Design the outer cover of a benchtop instrument: its top and both sides. It slides on from behind, last of all, and comes off for service.

Positions: x back from the front panel's outer face, y from the centre, z up from the bench.

- The front moulding ends at x = 0. Its outline, 340 wide from z = 12 to 490 with 16 mm corners, must run on.
- Front and rear panels inside are 336 wide, with their tops at z = 488 and 14 mm corners.
- The rear panel's outer face is at x = 376.5, with M4 nuts at y = ±160, z = 118 and 384.
- The floor is 310 wide, with its underside at z = 15. Feet below it reach y = ±111.
- The cover must be earthed through its screws.
- It is wiped with water and 70% ethanol.
- Yearly need: 1,200.

One sheet wrapped round the top and sides leaves no joint in view. I use 1.5 mm DC01 steel, laser cut, folded and powder coated. It weighs about 6 kg, shields the electronics and can be earthed by serrated washers that bite through the paint.

The outside follows the moulding: 340 wide with 16 mm corners. Inside it is 337, so it slides over the 336 mm panels with 0.5 mm a side. The front edge stops at x = 0.5, which leaves a narrow, even seam.

At the bottom the sheet turns inward as far as y = ±148. These lips stiffen the long lower edges and hide them from fingers. They pass 1.5 mm under the floor, and the opening between them clears the feet.

At the rear each side has an 18 mm flange to land on the rear panel. Its bend, 1.5 mm in radius inside, begins at y = ±167. Square panel edges at y = ±168 would catch in it and hold the flange 0.4 mm off, so I ask the rear panel's designer to trim them by 1 mm, to y = ±167. They then end where the bend begins, and the flange lies flat. Four 5 mm holes take the screws, all reached from behind.

The model, in FreeCAD:

```python
"""Cover."""

from math import cos, radians

import FreeCAD as App
import Part
from FreeCAD import Vector

WIDTH, TOP, BOTTOM, CORNER = 340, 490, 12, 16
COVER_L, COVER_T, SEAM = 378, 1.5, 0.5
MID_Z = (TOP + BOTTOM) / 2
BACK = Vector(1, 0, 0)
UP = Vector(0, 0, 1)
BOTH = (-1, 1)

COVER_SCREWS = [(y, MID_Z + z) for y in (-160, 160) for z in (-133, 133)]


def pad(w, l, r):
    """A rectangle with rounded corners, extruded from the seam to the back."""
    box = Part.makeBox(COVER_L - SEAM, w, l, Vector(SEAM, -w / 2, MID_Z - l / 2))
    return box.makeFillet(r, [e for e in box.Edges if e.BoundBox.XLength > 1])


def flange(body, s, length, leg, t):
    """Folds an edge at a radius of one thickness, with a relief at each end."""
    bottom = MID_Z - length / 2

    def at(x, y):
        # x from the back face, y inwards from the side face
        return Vector(COVER_L + x, s * (WIDTH / 2 - y), bottom)

    y0 = min(s * WIDTH / 2, s * (WIDTH / 2 - t))
    relief = Part.makeBox(3 * t, t, length + 2 * t, Vector(COVER_L - 3 * t, y0, bottom - t))

    k = cos(radians(45))
    outer = 2 * t * (1 - k)
    inner = t * (2 - k)
    section = Part.Wire([
        Part.makeLine(at(-3 * t, 0), at(-2 * t, 0)),
        Part.Arc(at(-2 * t, 0), at(-outer, outer), at(0, 2 * t)).toShape(),
        Part.makeLine(at(0, 2 * t), at(0, leg)),
        Part.makeLine(at(0, leg), at(-t, leg)),
        Part.makeLine(at(-t, leg), at(-t, 2 * t)),
        Part.Arc(at(-t, 2 * t), at(-inner, inner), at(-2 * t, t)).toShape(),
        Part.makeLine(at(-2 * t, t), at(-3 * t, t)),
        Part.makeLine(at(-3 * t, t), at(-3 * t, 0)),
    ])
    fold = Part.Face(section).extrude(UP * length)
    return body.cut(relief).fuse(fold).removeSplitter()


cover = pad(WIDTH, TOP - BOTTOM, CORNER)
cover = cover.cut(pad(WIDTH - 2 * COVER_T, TOP - BOTTOM - 2 * COVER_T, CORNER - COVER_T))
cover = cover.cut(Part.makeBox(COVER_L, 296, MID_Z, Vector(0, -148, 0)))  # open underneath
for s in BOTH:
    cover = flange(cover, s, TOP - BOTTOM - 2 * CORNER - 2 * COVER_T, 18, COVER_T)
cover = cover.cut([Part.makeCylinder(5 / 2, 7, Vector(COVER_L - 7, y, z), BACK) for y, z in COVER_SCREWS])

result = cover.removeSplitter()
Part.show(result)
```
